Front cover of a small classroom robot's torso, and the way in to its battery. Datum: centre of the torso's underside, y back, z up, in mm.

- Back cover: meets you at y 0; 64 wide, 57 high, walls 1.6.
- Frame: its top shows above z 53.5 from y −6.8 back. A groove 40 wide and 1.6 deep lies at y −9.4 to −7.5, its lip at z 55.2. A lug 2 thick, underside z 3.4, has 2.3 holes at x ±8, y −19.3.
- Servo bosses, 11.2 across: downward at x ±19.5, y 0; outward at y 0, z 46.7. Each has a 4.8 boss 6.3 ahead of it or below it.
- Battery guard: a plate 50 × 26 × 1, front face y −22.9, z 25 to 51. You carry it.

Air must reach the bay at z 10 to 24. Hands push or pull with 20 N. It comes off at every service. 200 a year.

The cover must come off often yet take a 20 N pull, so it hangs on a hook and is drawn down by two screws. The hook is 40 mm wide and 1.5 mm thick and reaches 1.4 mm into the frame's groove. The cutouts for the shoulder bosses are 1.6 mm longer downward, so the cover can lift off. The screws come from below into 4.8 mm bosses with 1.6 mm pilot holes.

Sintered PA12 gives the 1.6 mm shell, hook, ribs and bosses in one piece, without a mould for 200 a year. It is built standing on one side: between its rounded side edges the front curves only from top to bottom, so the layers leave no steps in it. Face down, so shallow a curve would show them. The front's holes then lie across the layers and are out of round by about one layer, 0.1 mm, which harms neither air nor view.

Four ribs, at x ±7 and ±19, back the guard plate; ledges and side fences place it. Sixteen 1.2 mm holes let air into the lower bay. An 8.4 mm opening shows the guard. Lips on both sides lap 2.5 mm inside the back cover, so the chest's sides can't spread outward there.

The model, in CadQuery:

```python
"""Chest cover. The battery's door: it hangs by a hook along its top edge, and two screws from below draw it down."""

import math
import cadquery as cq

SIDES = {"left": 1, "right": -1}  # the robot looks to -y, its left is +x
SERVO_W = 11.5
CASE_H = 21
BOSS_H = 24
IDLER_X, IDLER_D = 6.3, 4.8
SLIDE = 0.3
PILOT_D = 1.6
BOSS_D = 4.8
HEAD_ROOM_D = 4.4
PILOT_DEEP = 6.8
YOKE_GAP = 1.3
HIP_X, HIP_DROP = 19.5, 0.6
SHOULDER_X, SHOULDER_Z = 34, 46.7
TORSO_HALF, TORSO_H, WALL, COVER_EDGE = 32, 57, 1.6, 3.2
CHEST = ((-26, -28, -24.5), (11, 3))  # y of the face at top, middle and bottom; corner radii, to which torso_half adds 0.4
CHEST_TOP, BACK_TOP, SIDE_TOP, SEAM = -7, 10, 53.5, 0.1
OPENING_Z, OPENING_D, PINHOLE_Z, PINHOLE_D = 35.2, 8.4, 46, 1.3
GRILLE_Z, GRILLE_PITCH, GRILLE_ROWS, GRILLE_D, NOTCH = 22.4, 3.7, (3, 5, 5, 3), 1.2, (6, 0.8)
FRAME_Y = 7.5
FRAME_NOSE = -18.9
FRAME_LOW = 3.4
YAW_Z = -HIP_DROP + YOKE_GAP + BOSS_H  # the yaw servos' bottoms
SHOULDER_SEAT = SHOULDER_X - YOKE_GAP - BOSS_H
SHELF_Z = 26
BATTERY = (50, 12, 26)
PAD, PAD_SQUEEZE = (46, 3, 22), 0.8  # foam on the pack's face; it leaves the pack 1.2 to swell
GUARD = (50, 1, 26)
CHEST_SCREW, CHEST_LUG_T, CHEST_RIB_X = (8, -19.3), 2, (7, 19)  # from below
CHEST_LIFT, HOOK_W, HOOK_T = 1.6, 40, 1.5  # the chest drops so far on to its hook
CHEST_LIP = (17, 25, 2.5, 1.1)  # lower and upper end, reach, thickness


def brick(x0, x1, y0, y1, z0, z1):
    center = ((x0 + x1) / 2, (y0 + y1) / 2, (z0 + z1) / 2)
    return cq.Workplane("XY").box(abs(x1 - x0), abs(y1 - y0), abs(z1 - z0)).translate(center)


def post(d, z0, z1, x=0, y=0):
    return cq.Workplane("XY", origin=(x, y, z0)).circle(d / 2).extrude(z1 - z0)


def bore(d, mouth, end, x=0, y=0, lead=0.3):
    """A hole along z with a chamfered mouth."""
    way = math.copysign(1, end - mouth)
    profile = [(0, mouth), (d / 2 + lead, mouth), (d / 2, mouth + way * lead), (d / 2, end), (0, end)]
    return cq.Workplane("XZ", origin=(x, y, 0)).polyline(profile).close().revolve(360, (0, 0, 0), (0, 1, 0))


def frame(origin, x_dir, z_dir, side=1):
    """A place, given for the left side."""
    flip = lambda v: (side * v[0], v[1], v[2])
    return cq.Plane(flip(origin), flip(x_dir), flip(z_dir))


def yaw_seat(side=1):
    return frame((HIP_X, 0, YAW_Z), (0, -1, 0), (0, 0, -1), side)


def shoulder_seat(side=1):
    return frame((SHOULDER_SEAT, 0, SHOULDER_Z), (0, 0, -1), (1, 0, 0), side)


UNDER_TOP, CELL_FRONT, CELL_Z = TORSO_H - WALL, -FRAME_Y - 0.2 - BATTERY[1], SHELF_Z + BATTERY[2] / 2
GUARD_REAR = CELL_FRONT + PAD_SQUEEZE - PAD[1]
HOOK_REAR, HOOK_FOOT = -FRAME_Y - 0.2, UNDER_TOP - CHEST_LIFT


def torso_half(shape, wall):
    """The outer body of the chest or back cover, or with a wall the room in it."""
    (top, middle, bottom), (top_r, bottom_r) = shape
    way = math.copysign(1, top)
    start = -way if wall else way * SEAM
    half = TORSO_HALF - wall
    a, b = (top - way * wall, TORSO_H - wall), (bottom - way * wall, wall)
    body = (
        cq.Workplane("YZ", origin=(-half, 0, 0))
        .moveTo(*a)
        .lineTo(start, a[1])
        .lineTo(start, b[1])
        .lineTo(*b)
        .threePointArc((middle - way * wall, TORSO_H / 2), a)
        .close()
        .extrude(2 * half)
    )
    for corner, r in ((a, top_r), (b, bottom_r)):
        body = body.edges(cq.selectors.NearestToPointSelector((0, *corner))).fillet(r + 0.4 - wall)
    return (
        body.faces("<X or >X")
        .edges()
        .filter(lambda e: abs(e.Center().y - start) > 0.5)
        .fillet(COVER_EDGE - wall)
    )


def clear_servo_bosses(cover, lift=0):
    """The covers part on the axes of the four torso servos, and leave the top open over the shoulders. lift: how far the cover rises to come off."""
    cover = cover.cut(brick(-TORSO_HALF, TORSO_HALF, CHEST_TOP, BACK_TOP, SIDE_TOP, TORSO_H))
    for side in SIDES.values():
        for seat, drop in ((yaw_seat(side), 0), (shoulder_seat(side), lift)):
            for x, d in ((0, SERVO_W + 0.6), (IDLER_X, IDLER_D + 0.8)):
                room = cq.Workplane(seat).workplane(offset=CASE_H).center(x + drop / 2, 0)
                room = room.slot2D(d + drop, d) if drop else room.circle(d / 2)
                cover = cover.cut(room.extrude(BOSS_H + 1 - CASE_H))
    return cover


front, guard_z = CHEST[0][1], CELL_Z - 1 - GUARD[2] / 2
part = torso_half(CHEST, 0).cut(torso_half(CHEST, WALL))

# ribs, ledges and fences for the cell guard, and the screws' bosses
inside = cq.Workplane("XY")
for side in SIDES.values():
    for x in CHEST_RIB_X:
        inside = inside.add(
            brick(side * (x - 0.75), side * (x + 0.75), front, GUARD_REAR - GUARD[1], guard_z, guard_z + GUARD[2])
            .union(brick(side * (x - 0.75), side * (x + 0.75), front, GUARD_REAR, guard_z - 1.5, guard_z))
        )
    inside = inside.add(
        brick(side * (GUARD[0] / 2 + SLIDE), side * (GUARD[0] / 2 + SLIDE + 1.5), front, GUARD_REAR, guard_z, CELL_Z + 5)
    )
    x, y, foot = side * CHEST_SCREW[0], CHEST_SCREW[1], FRAME_LOW + CHEST_LUG_T
    inside = inside.add(
        post(BOSS_D, foot, foot + PILOT_DEEP + 1.2, x, y)
        .union(brick(x - BOSS_D / 2, x + BOSS_D / 2, front, y, foot, foot + PILOT_DEEP + 1.2))
        .cut(bore(PILOT_D, foot, foot + PILOT_DEEP, x, y))
    )
room = torso_half(CHEST, WALL / 2)
for piece in inside.vals():
    part = part.union(cq.Workplane(obj=piece).intersect(room))

# the hook
y = HOOK_REAR - HOOK_T
part = part.union(
    cq.Workplane("YZ", origin=(-HOOK_W / 2, 0, 0))
    .polyline([(y, UNDER_TOP), (y, HOOK_FOOT + 0.2), (y + 0.2, HOOK_FOOT), (HOOK_REAR - 0.4, HOOK_FOOT), (HOOK_REAR, HOOK_FOOT + 0.4), (HOOK_REAR, UNDER_TOP)])
    .close()
    .extrude(HOOK_W)
)

low, high, reach, thick = CHEST_LIP
for side in SIDES.values():  # lips that lap inside the back cover's side walls
    x, root = TORSO_HALF - WALL - 0.2, -SEAM - 0.2
    lip = [(x - thick, reach), (x - thick, -reach), (x + 0.5, -2 * reach), (x + 0.5, root), (x, root), (x, reach - 0.5), (x - 0.5, reach)]
    part = part.union(
        cq.Workplane("XY", origin=(0, 0, low)).polyline([(side * u, v) for u, v in lip]).close().extrude(high - low)
    )

for side in SIDES.values():
    part = part.cut(post(HEAD_ROOM_D, 0, FRAME_LOW, side * CHEST_SCREW[0], CHEST_SCREW[1]))
part = clear_servo_bosses(part, CHEST_LIFT)

grille = [
    ((i - (count - 1) / 2) * GRILLE_PITCH, GRILLE_Z - row * GRILLE_PITCH)
    for row, count in enumerate(GRILLE_ROWS)
    for i in range(count)
]
for points, d in (([(0, OPENING_Z)], OPENING_D), ([(0, PINHOLE_Z)], PINHOLE_D), (grille, GRILLE_D)):
    part = part.cut(cq.Workplane("XZ", origin=(0, FRAME_NOSE - 2, 0)).pushPoints(points).circle(d / 2).extrude(10))
part = part.cut(brick(-NOTCH[0] / 2, NOTCH[0] / 2, CHEST[0][1], 0, 0, NOTCH[1]))

result = part
```
